The slide joins four ball runner blocks inside a slotted beam to a drive housing above it, under 6,000 N down or 1,000 N m of pitch. From the middle of the block tops (z 0), the blocks, 34 wide with M4 on 26 x 26, lie at x ±125, y ±35.5, with grease inlets at x ±100.5; the beam leaves y ±55.5 up to z 13.5, ±23.5 up to z 22, ±29 above, and its floor is at z -28. A pulley of radius 37.3 turns at z 72; a 50 mm belt passes with tooth tips at z 24, then round idlers at x ±102.5, z 68.5 (tip radius 44.5), rising at 52.7°. Housing walls at y ±28 bring M8 screws at x ±45.5, z 58.5, 12 mm dowels at x ±39, z 44, and grease at x ±54.5, z 44; buffers strike the ends at x ±154, z -10; 200 a year.

The housing can be reached only inside the belt's loop, so a saddle rises there with two horns, each between the pulley and a rising strand. It keeps 1 mm from pulley and tooth tips. Its flanks are 56 apart and meet both housing walls.

One piece of 6061-T6 milled from bar avoids a joint in this load path. All four block seats and the flanks of the 37 mm keel, against which the blocks are set, are cut in one set-up, so the blocks line up.

The 12.5 mm wings stay 1 mm under the beam's ribs. The 43 mm ridge clears the ledges by 2 mm a side. Counterbores for the inner block screws cut into it, since the blocks reach under it.

The saddle's feet run out as ramps of radius 45.5 round the idlers, which can also lift a new belt's end to the pulley. Two reamed 12 mm bores take the dowels. Drillings lead grease from the flanks through ridge and wings to the four inlets.

The model, in CadQuery:

```python
"""Slide."""

from math import asin, atan2, cos, hypot, pi, sin
import cadquery as cq

THREAD, PITCH, TAP_DRILL = 8, 1.25, 6.8
LEAD_IN = 0.5


def pair(x, y):
    return [(-x, y), (x, y)]


def four(x, y):
    return [(-x, -y), (x, -y), (x, y), (-x, y)]


def mirrored(half):
    """A closed outline from its right half."""
    return half + [(-x, y) for x, y in reversed(half) if x]


CARRIAGE_L = 308
PULLEY_Z = 123
RAIL_Y = 35.5
RAIL_Z = 27
BLOCK_X, BLOCK_W, BLOCK_L, CAP_L = 125, 34, 40, 9
BLOCK_TOP = 24
BLOCK_THREADS = four(13, 13)
BLOCKS = four(BLOCK_X, RAIL_Y)
CAP_INSET = 0.3
BELT_PITCH = 10
BELT_BACK = 2
CORD_OVER_LAND = 0.77
TOOTH_H = 2.5
PULLEY_TEETH = 24  # 240 mm a turn
PITCH_R = PULLEY_TEETH * BELT_PITCH / (2 * pi)
LAND_R = PITCH_R - CORD_OVER_LAND
GROOVE_R = LAND_R - TOOTH_H  # an AT belt stands on the tips of its teeth, and its lands clear the pulley's crests
GROOVE_H = 2.35
PULLEY_R = GROOVE_R + GROOVE_H
IDLER_BEARING = (20, 28.6, 47, 14)  # 6204
IDLER_X, IDLER_DROP, IDLER_R = 102.5, 3.5, 40
WEB_W = 22
SEAT_END = WEB_W / 2 + IDLER_BEARING[3]
COLLAR_L = 3
RISE = asin((LAND_R + BELT_BACK + IDLER_R) / hypot(IDLER_X, IDLER_DROP)) + atan2(IDLER_DROP, IDLER_X)
LAND_Z = PULLEY_Z - IDLER_DROP - IDLER_R - BELT_BACK
CAVITY_DEPTH = SEAT_END + COLLAR_L
GREASE_D = 3
GREASE_X = 54.5
GREASE_DROP = 28
SADDLE_SCREWS = pair(45.5, -13.5)
NIPPLE_SEATS = pair(GREASE_X, -GREASE_DROP)
DOWEL_D = 12
DOWEL_SEATS = pair(39, -28)
SLIDE_Z = RAIL_Z + BLOCK_TOP
WING_Y, WING_H, WING_CHAMFER = RAIL_Y + BLOCK_W / 2, 12.5, 2.5
KEEL_Y, KEEL_H = RAIL_Y - BLOCK_W / 2, 25
RIDGE_Y, RIDGE_H, RIDGE_FILLET = 21.5, 23, 2
SADDLE_W = 2 * CAVITY_DEPTH  # +0.04/0: the halves bear on the saddle below, and on each other along the roof
SADDLE_X, HORN_TOP = 94, -3
SADDLE_BASE = SLIDE_Z + RIDGE_H - PULLEY_Z
SADDLE_GAP = LAND_Z - TOOTH_H - SLIDE_Z - RIDGE_H
RAMP_R = -IDLER_DROP - SADDLE_BASE  # its feet run out round the idlers into the ridge, and lift a belt's end up to the pulley
SADDLE_MIDDLE = cq.Plane((0, 0, PULLEY_Z - SLIDE_Z), (1, 0, 0), (0, -1, 0))
SADDLE_FLANKS = [cq.Plane((0, -way * SADDLE_W / 2, PULLEY_Z - SLIDE_Z), (way, 0, 0), (0, -way, 0)) for way in (1, -1)]
BLOCK_SCREWS = [(x + u, y + v) for x, y in BLOCKS for u, v in BLOCK_THREADS]
ORING_SEAT = 7.2
ORING_FITTED = 1.2
GALLERY_X, INLET_X = GREASE_X + 2, BLOCK_X - (BLOCK_L + CAP_L) / 2
RIDGE_WAY_Z, WING_WAY_Z = 16.5, 5.5
PLUG_DEPTH = 10.5
SLIDE_TOP = cq.Plane((0, 0, RIDGE_H), (1, 0, 0), (0, 0, 1))
SLIDE_BOTTOM = cq.Plane((0, 0, -KEEL_H), (1, 0, 0), (0, 0, -1))
SLIDE_ENDS = [cq.Plane((way * CARRIAGE_L / 2, 0, 0), (0, way, 0), (way, 0, 0)) for way in (1, -1)]
FAR_WING = cq.Plane((0, WING_Y, 0), (-1, 0, 0), (0, 1, 0))
BELOW = cq.Plane((0, 0, 0), (1, 0, 0), (0, 0, -1))


def on(body, face, at):
    """The body, with points set out on one of its faces."""
    return body.copyWorkplane(cq.Workplane(face)).pushPoints(at)


def tap(body, face, at, depth, core_depth):
    """Tapped holes with chamfered mouths. The tap drill may go on as a passage."""
    body = on(body, face, at).cskHole(THREAD, THREAD + 2 * LEAD_IN, 90, depth)
    return on(body, face, at).hole(TAP_DRILL, core_depth)


def saddle(half_width):
    """Two horns, each between the pulley and a rising strand of the belt, on feet that are rooted in the ridge."""
    s, c = sin(RISE), cos(RISE)
    reach = GROOVE_R - SADDLE_GAP
    roots, toes = pair(IDLER_X, SADDLE_BASE - RIDGE_FILLET), pair(IDLER_X, SADDLE_BASE)
    ramps = pair(IDLER_X - RAMP_R * sin(RISE / 2), -IDLER_DROP - RAMP_R * cos(RISE / 2))
    knees, horns = pair(IDLER_X - RAMP_R * s, -IDLER_DROP - RAMP_R * c), pair((reach - HORN_TOP * c) / s, HORN_TOP)
    pulley = cq.Workplane(SADDLE_MIDDLE).circle(PULLEY_R + SADDLE_GAP).extrude(SADDLE_W, both=True)
    return (
        cq.Workplane(SADDLE_MIDDLE)
        .moveTo(*toes[0])
        .lineTo(*roots[0])
        .lineTo(*roots[1])
        .lineTo(*toes[1])
        .threePointArc(ramps[1], knees[1])
        .lineTo(*horns[1])
        .lineTo(*horns[0])
        .lineTo(*knees[0])
        .threePointArc(ramps[0], toes[0])
        .close()
        .extrude(half_width, both=True)
        .cut(pulley)
    )


slide = (
    cq.Workplane("YZ")
    .polyline(mirrored([(KEEL_Y, -KEEL_H), (KEEL_Y, 0), (WING_Y, 0), (WING_Y, WING_H - WING_CHAMFER),
                        (WING_Y - WING_CHAMFER, WING_H), (RIDGE_Y, WING_H), (RIDGE_Y, RIDGE_H)]))
    .close()
    .extrude(CARRIAGE_L / 2, both=True)
    .edges("|X")
    .filter(lambda e: hypot(abs(e.Center().y) - RIDGE_Y, e.Center().z - WING_H) < 1e-3)
    .fillet(RIDGE_FILLET)
)
saddle_room = (
    cq.Workplane(SADDLE_MIDDLE)
    .center(0, SADDLE_BASE / 2)
    .rect(2 * SADDLE_X, -SADDLE_BASE)
    .extrude(SADDLE_W, both=True)
)
slide = slide.union(saddle(RIDGE_Y)).union(saddle(SADDLE_W / 2).intersect(saddle_room))

# block screws
slide = on(slide, SLIDE_TOP, BLOCK_SCREWS).cboreHole(4.5, 11, 15.8, RIDGE_H)

# inner and outer grease galleries, with their plugs
slide = tap(slide, SLIDE_BOTTOM, pair(GALLERY_X, 0), PLUG_DEPTH,
            KEEL_H + PULLEY_Z - GREASE_DROP - SLIDE_Z + GREASE_D / 2)
slide = tap(slide, SLIDE_BOTTOM, pair(INLET_X, 0), PLUG_DEPTH, PLUG_DEPTH + 3 * PITCH)
slide = on(slide, SLIDE_BOTTOM, pair(INLET_X, 0)).hole(5, KEEL_H + RIDGE_WAY_Z)

# grease ways in the wings, and grease outlets
slide = tap(slide, FAR_WING, pair(INLET_X, WING_WAY_Z), PLUG_DEPTH, WING_Y + RAIL_Y + 4)
slide = on(slide, BELOW, four(INLET_X, RAIL_Y)).cboreHole(GREASE_D, ORING_SEAT, ORING_FITTED - CAP_INSET, WING_WAY_Z)

for flank, end in zip(SADDLE_FLANKS, SLIDE_ENDS):
    # housing screws, saddle dowels and grease ways
    slide = tap(slide, flank, SADDLE_SCREWS, 24, SADDLE_W / 2)
    slide = on(slide, flank, DOWEL_SEATS).cskHole(DOWEL_D, DOWEL_D + 2 * LEAD_IN, 90, SADDLE_W)
    slide = on(slide, flank, NIPPLE_SEATS).cboreHole(GREASE_D, ORING_SEAT, ORING_FITTED, SADDLE_W / 2)
    # grease way in the ridge
    slide = tap(slide, end, [(0, RIDGE_WAY_Z)], PLUG_DEPTH, CARRIAGE_L / 2 - GALLERY_X - 2.5)

result = slide
```
